- Lever that turns a glider's foam control surface when a pushrod moves.
- Datum: hinge line, in the face on which the lever stands.
- The rod's pin must sit 16 mm out from that face, exactly over the hinge line. A second place nearer in, for more throw, is welcome.
- Pin: 2 mm thick, with 1.8 mm between its shoulder and its clip. The rod runs 3 mm outside that shoulder.
- The lever is held from the far side by two posts that come through the foam and end at this face, 10.5 mm behind the hinge and 4.2 mm to each side. Each takes a 2.2 mm tapping screw.
- Hinge film 0.05 mm thick covers the face to 9.5 mm behind the hinge.
- Worst push or pull: 17 N, at up to 25° to the face, with the servo stalled at full throw.
- Used on all four surfaces, both ways round: 80,000 a year.

At 80,000 a year a small nylon moulding is the obvious choice, and PA6 is tough enough for knocks in the grass.

A base of 10 × 14 × 1.5 mm spreads the load on the foam and has two 2.4 mm holes for the screws. From it a blade 1.6 mm thick leans forward until its holes stand over the hinge line, so the surface moves equally both ways. The blade leaves 0.2 mm of play between the pin's shoulder and clip. The holes are 2.2 mm, at 16 and 11 mm.

The blade is weakest just above the base, about 7 mm across where it leans. There 17 N × 13.5 mm gives 230 N mm on 13.1 mm³, about 18 MPa. The rod also runs 3.9 mm beside the blade's middle and bends it sideways: 17 N × 3.9 mm gives 66 N mm on 3.0 mm³, up to 22 MPa. That peaks at the other end of the throw, where the first lever is only 6.1 mm and adds 8 MPa. The worst is thus about 30 MPa, which PA6 carries, since even moist it yields only at about 45 MPa.

The mould parts through the blade, which forms the pin holes directly. The screw holes run across that pull, so a slide forms them. The shape is symmetric, and one horn serves all four surfaces.

The part in CadQuery (millimetres):

```python
"""Horn. Origin on the hinge line, in the face on which the horn stands; x aft, y along the hinge, z out of the face. Its holes stand over the hinge line."""

import cadquery as cq

HORN_U, HORN_L, HORN_W, HORN_BASE_T, HORN_T = 10.5, 10, 14, 1.5, 1.6  # the base's middle behind the hinge, its sizes, the blade
HORN_HOLES, HORN_HOLE_D, HORN_SCREW_V, HORN_SCREW_D = (11, 16), 2.2, 4.2, 2.4

front, rear, tip = HORN_U - HORN_L / 2, HORN_U + HORN_L / 2, HORN_HOLES[1] + 3

base = (
    cq.Workplane("XZ")
    .center(HORN_U, HORN_BASE_T / 2)
    .rect(HORN_L, HORN_BASE_T)
    .extrude(HORN_W / 2, both=True, taper=0.5)
)

blade = (
    cq.Workplane("XZ")
    .polyline([(front + 0.5, 1), (rear - 0.5, 1), (rear - 0.5, 3), (2.2, tip), (-3, tip), (-3, HORN_HOLES[0] - 2.5), (front + 0.5, 3)])
    .close()
    .extrude(HORN_T / 2, both=True)
    .edges("|Y")
    .filter(lambda e: e.Center().z > 5)
    .fillet(2)
)
holes = (
    cq.Workplane("XZ")
    .pushPoints([(0, w) for w in HORN_HOLES])
    .circle(HORN_HOLE_D / 2)
    .extrude(HORN_T, both=True)
)
screws = (
    cq.Workplane("XY")
    .pushPoints([(HORN_U, HORN_SCREW_V), (HORN_U, -HORN_SCREW_V)])
    .circle(HORN_SCREW_D / 2)
    .extrude(2, both=True)
)

result = base.union(blade.cut(holes)).cut(screws)
```
